We need the top and front of a ventilated cage round a transformer that gives off about 100 W. Air moves by convection only, and a 12 mm finger must not get in. Measure from the cage's front left corner on the shelf: x right, y back, z up, in mm.

A separate shell forms the back and ends, and the two become one permanently. Its inner faces are at x 0.8 and 469.2 and at y 179.2; its top edge is at z 194.2. The front lies on the chassis at y 0.8, held by M4 screws at z 9.5, x 23, 129, 236 and 445, and at z 131, x 270 and 445. Inside, the chassis stands 17.5 high at the left end and 90 at the right. Right behind the front it has a panel from x 257 to 457, up to z 191, which fits round the breaker faces with less than 1 mm of gap.

Breaker faces at x 287 to 366, z 45 to 101, and their screws at z 38 and 108 stay open to the front. A 152 square plate sits on top at (128, 90), with M3 screws 140 apart. Indoor use; 100 a year; our brake has no deep-box tools.

Top and front make a single L, which leaves the brake room. The sheet is 0.8 mm DC01, punched on the turret because 4 mm vents by the thousand suit a cluster punch, then folded and zinc plated after joining.

The vents sit on a 4.8 mm pitch in rows 4.2 mm apart, so the field is 62% open while a finger stays out. Bends and screws keep plain metal round them, and the laps have no vents.

Five laps, 14 mm deep, fold inward against the other shell and take spot welds: one behind, two at the top's ends and two at the front's. The front's left lap starts at z 20, above the 17.5 mm chassis lip. The right one starts at z 93, above the 90 mm wall.

The window is 156 x 107 mm and clears the breaker faces; the chassis panel behind it keeps fingers out of the rest. Screw holes are 5.5 mm for M4, to take up the scatter of the bends. The front ends 1.5 mm above the shelf.

CAD program (build123d, mm):

```python
"""Cover. Top and front, folded from one blank, with laps at both ends and behind."""

from itertools import pairwise
from build123d import *
from build123d.topology import SkipClean

LENGTH, DEPTH, HEIGHT = 470, 180, 195
COVER_T = 0.8  # sheet and inside bend radius
COVER_BEND = 2 * COVER_T
COVER_HOLE = 5.5
SKIRT_Z = 1.5
EAVE = HEIGHT - COVER_BEND
SEAM_Z = HEIGHT - COVER_T
LAP, LAP_FOLD = 14, COVER_T + COVER_BEND  # too deep to fold from one blank, so two folded halves are spot-welded on inner laps
LAP_LOW, LAP_HIGH, LAP_Y = (20, 93), 188, LAP + 1  # ends of the front's laps, left and right, and start of the top's
PERF_D, PERF_PITCH, PERF_ROW = 4, 4.8, 4.2
PERF_EDGE = 3.2  # hole centre to a cut edge; whole holes only
PERF_BEND = 5.8  # hole centre to the outside of a bend
PERF_LAND = 2.8  # plain metal round screw holes and spot welds
PERF_BAND = 12  # rows in one band of the field
WINDOW = (278, 27, 434, 134)
PLATE_PITCH = 140
SCREW_Z, PANEL_SCREW_Z = 9.5, 131
LIP_SCREWS = [(x, SCREW_Z) for x in (23, 129, 236, 445)]
PANEL_SCREWS = [(x, PANEL_SCREW_Z) for x in (270, 445)]
CORE_X = 128
PLATE_SCREWS = [(CORE_X + i * PLATE_PITCH / 2, (DEPTH + j * PLATE_PITCH) / 2) for j in (-1, 1) for i in (-1, 1)]
X, Y, Z = Vector(1, 0, 0), Vector(0, 1, 0), Vector(0, 0, 1)


def area(u0, v0, u1, v1):
    return Face(Wire.make_polygon([(u0, v0), (u1, v0), (u1, v1), (u0, v1)]))


def spaced(low, high, step):
    count = int((high - low) / step)
    return [(low + high) / 2 + (i - count / 2) * step for i in range(count + 1)]


class Wall:
    """A flat wall of the cage; bent tells which of its edges (u0, v0, u1, v1) run into a bend."""

    def __init__(self, box, bent=(0, 0, 0, 0), screws=(), screw_hole=COVER_HOLE, spots=(), window=None, level_rows=False):
        self.box, self.screws, self.screw_hole, self.window = box, screws, screw_hole, window
        self.lands = [(*at, screw_hole) for at in screws] + [(*at, 0) for at in spots]
        margin = [PERF_BEND - COVER_BEND if b else PERF_EDGE for b in bent]
        steps = (PERF_PITCH / 2, PERF_ROW) if level_rows else (PERF_ROW, PERF_PITCH / 2)
        us, vs = (spaced(box[k] + margin[k], box[k + 2] - margin[k + 2], steps[k]) for k in (0, 1))
        self.vents = [(u, v) for i, u in enumerate(us) for v in vs[i % 2::2] if self.has_room(u, v)]
        u0, v0, u1, v1 = box
        lanes = [row - PERF_ROW / 2 for row in (vs if level_rows else us)[PERF_BAND::PERF_BAND]]
        if level_rows:
            self.bands = [(u0, a, u1, b) for a, b in pairwise([v0, *lanes, v1])]
        else:
            self.bands = [(a, v0, b, v1) for a, b in pairwise([u0, *lanes, u1])]

    def has_room(self, u, v):
        if self.window and all(self.window[k] - PERF_EDGE < c < self.window[k + 2] + PERF_EDGE for k, c in enumerate((u, v))):
            return False
        return all(abs(complex(u - a, v - b)) > (PERF_D + d) / 2 + PERF_LAND for a, b, d in self.lands)

    def sheet(self):
        with BuildSketch() as blank:
            add(area(*self.box))
            if self.window:
                add(area(*self.window), mode=Mode.SUBTRACT)
            for at in self.screws:
                with Locations(at):
                    Circle(self.screw_hole / 2, mode=Mode.SUBTRACT)
        strips = []
        for band in self.bands:
            for face in (blank.sketch & area(*band)).faces():
                box = face.bounding_box()
                holes = [Wire.make_circle(PERF_D / 2, Plane((u, v))) for u, v in self.vents if box.min.X < u < box.max.X and box.min.Y < v < box.max.Y]
                strips.append(Solid.extrude(Face(face.outer_wire(), face.inner_wires() + holes), (0, 0, COVER_T)))
        return joined(*strips)


def joined(first, *others):
    with SkipClean():
        return first.fuse(*others, glue=True)


TOP_WALL = Wall((LAP_FOLD, COVER_BEND, LENGTH - LAP_FOLD, DEPTH - LAP_FOLD), (1, 1, 1, 1), PLATE_SCREWS, PERF_D)
FRONT_WALL = Wall((LAP_FOLD, SKIRT_Z, LENGTH - LAP_FOLD, EAVE), (1, 0, 1, 1), LIP_SCREWS + PANEL_SCREWS, window=WINDOW)


def fold(start, end, first, second, lap=False):
    """A bend about the line from start to end, between walls that look toward first and second; the second may be only a lap."""
    start, end = Vector(start), Vector(end)
    with BuildPart() as bend:
        with BuildSketch(Plane((start + end) / 2, first, first.cross(second))):
            Circle(COVER_BEND)
            Circle(COVER_T, mode=Mode.SUBTRACT)
            Rectangle(COVER_BEND, COVER_BEND, align=Align.MIN, mode=Mode.INTERSECT)
            if lap:
                add(area(COVER_BEND - LAP, COVER_T, 0, COVER_BEND))
        extrude(amount=(end - start).length / 2, both=True)
    return bend.part


left, front, right, rear = TOP_WALL.box
laps = [fold((left, rear, EAVE), (right, rear, EAVE), Z, Y, lap=True)]
for x, low, side in zip((left, right), LAP_LOW, (-X, X)):
    laps += [fold((x, front, low), (x, front, LAP_HIGH), -Y, side, lap=True), fold((x, LAP_Y, EAVE), (x, rear, EAVE), Z, side, lap=True)]
edge = fold((left, front, EAVE), (right, front, EAVE), Z, -Y)

result = joined(edge, Pos(Z=SEAM_Z) * TOP_WALL.sheet(), Plane.XZ.offset(-COVER_T) * FRONT_WALL.sheet(), *laps)
```
